A mirror hangs above an upward-looking camera on three upright blades, and a hub joins the blades at the bottom and another at the top, four hubs a year in all. The blades are 1.5 mm thick and stand in radial planes 120° apart, starting 16 mm from the axis; each end is an arm 12 mm high with an M3 screw hole at 25 mm radius and holes for 2.5 x 8 mm dowels at 19.5 and 30.5 mm, the outer one a slot along the arm, all at mid-height. The upper hub takes the mirror's 9.98 mm spigot, 1.5 mm long, from below and an M4 cap screw from above, its head flush under a disc; the lower one carries the camera's seat on top, with an M4 bolt on the axis and two 2.5 mm dowels 14.8 mm out and 120° apart, and the mirror must stay centred over the lens when the robot is knocked.

Centring decides this part, so it is milled from 6061-T6 with its dowel holes reamed to 2.48 mm on the mill, a press fit for the dowels. It is painted black, with the register, the holes and the seating faces masked, since paint would use up the register's play.

It is a three-armed star, 12 mm high like the blades' arms. Each arm lies beside its blade, 0.75 mm off the radial plane, so that the blade itself stays edge-on to the axis. The arms are 8 mm thick, which gives the M3 screws a full thread and the dowels 6 mm of grip, and they end at 34 mm, just past the outer dowel. Fillets of 9 mm join them.

A 10 mm register, 2 mm deep, in the lower face centres the mirror's spigot with 0.02 mm of play. In the lower hub the same recess takes half the height of the seat bolt's head. The counterbore on top, 8 x 4.5 mm, sinks the mirror's screw.

With both sets of features in it, one part serves at either end.

The part in build123d (millimetres):

```python
"""Blade hub."""

import math
from build123d import *

LEAD_IN = 0.4
CLEAR = {3: 3.4, 4: 4.5, 5: 5.5, 6: 6.6}
CORNERS = (0, 120, 240)  # the directions of the three arms
BLADE = 1.5
BLADE_ARM = 12
HUB_ARM, HUB_R, HUB_FILLET, HUB_SCREW, HUB_SINK = 8, 34, 9, 25, (8, 4.5)
HUB_PIN_SEAT = 2.48
BLADE_PINS = (19.5, 30.5)
SEAT_PIN = 14
REGISTER_D = 10
REGISTER_DEPTH = 2


def sin(angle):
    return math.sin(math.radians(angle))


def cos(angle):
    return math.cos(math.radians(angle))


DOWN = (0, 0, -1)
AHEAD = (0, 1, 0)


def on(point, way):
    """A place whose z axis points that way."""
    return Location(Plane(origin=point, z_dir=way))


def thrice(points):
    """Points of the first arm, which lies along +x, repeated at all three."""
    return [(x * cos(a) - y * sin(a), x * sin(a) + y * cos(a)) for a in CORNERS for x, y in points]


def turned(*profile):
    """A solid of revolution about z from (radius, z) corners."""
    return Solid.revolve(Face(Wire.make_polygon([(r, 0, z) for r, z in profile])), 360, Axis.Z)


def stepped_bore(*steps):
    """A bore below z = 0 from (diameter, depth) steps, with a lead-in at its mouth."""
    tops = [LEAD_IN] + [depth for _, depth in steps]
    walls = [p for (d, depth), top in zip(steps, tops) for p in ((d / 2, -top), (d / 2, -depth))]
    return turned((0, 0), (steps[0][0] / 2 + LEAD_IN, 0), *walls, (0, -tops[-1]))


def cut(tool, *places):
    with Locations(*places):
        add(tool, mode=Mode.SUBTRACT)


def holes(d, points):
    """Round holes in the open sketch."""
    with Locations(*points):
        Circle(d / 2, mode=Mode.SUBTRACT)


def near(shapes, *points):
    """The vertex or edge nearest to each point."""
    return [shapes.sort_by_distance(p)[0] for p in points]


HUB_THREADS, HUB_PINS = [[Rot(0, 0, a) * on((x, BLADE / 2 + HUB_ARM, BLADE_ARM / 2), AHEAD) for a in CORNERS for x in xs] for xs in ((HUB_SCREW,), BLADE_PINS)]
HUB_SEAT_PINS = thrice([(SEAT_PIN, (BLADE + HUB_ARM) / 2)])[::2]

face, back = BLADE / 2, BLADE / 2 + HUB_ARM
root = (back + face * sin(30)) / cos(30)
with BuildPart() as hub:
    with BuildSketch() as plan:
        Polygon(*thrice([(root, face), (HUB_R, face), (HUB_R, back)]), align=None)
        fillet(near(plan.vertices(), *thrice([(root, face)])), HUB_FILLET)
        holes(HUB_PIN_SEAT, HUB_SEAT_PINS)
    extrude(amount=BLADE_ARM)
    with Locations((0, 0, BLADE_ARM)):
        CounterBoreHole(CLEAR[4] / 2, HUB_SINK[0] / 2, HUB_SINK[1])
    with Locations(*HUB_THREADS):
        Hole(1.5, HUB_ARM)  # tapped M3
    with Locations(*HUB_PINS):
        Hole(HUB_PIN_SEAT / 2, HUB_ARM)
    cut(stepped_bore((REGISTER_D, REGISTER_DEPTH)), on((0, 0, 0), DOWN))

result = hub.part
```
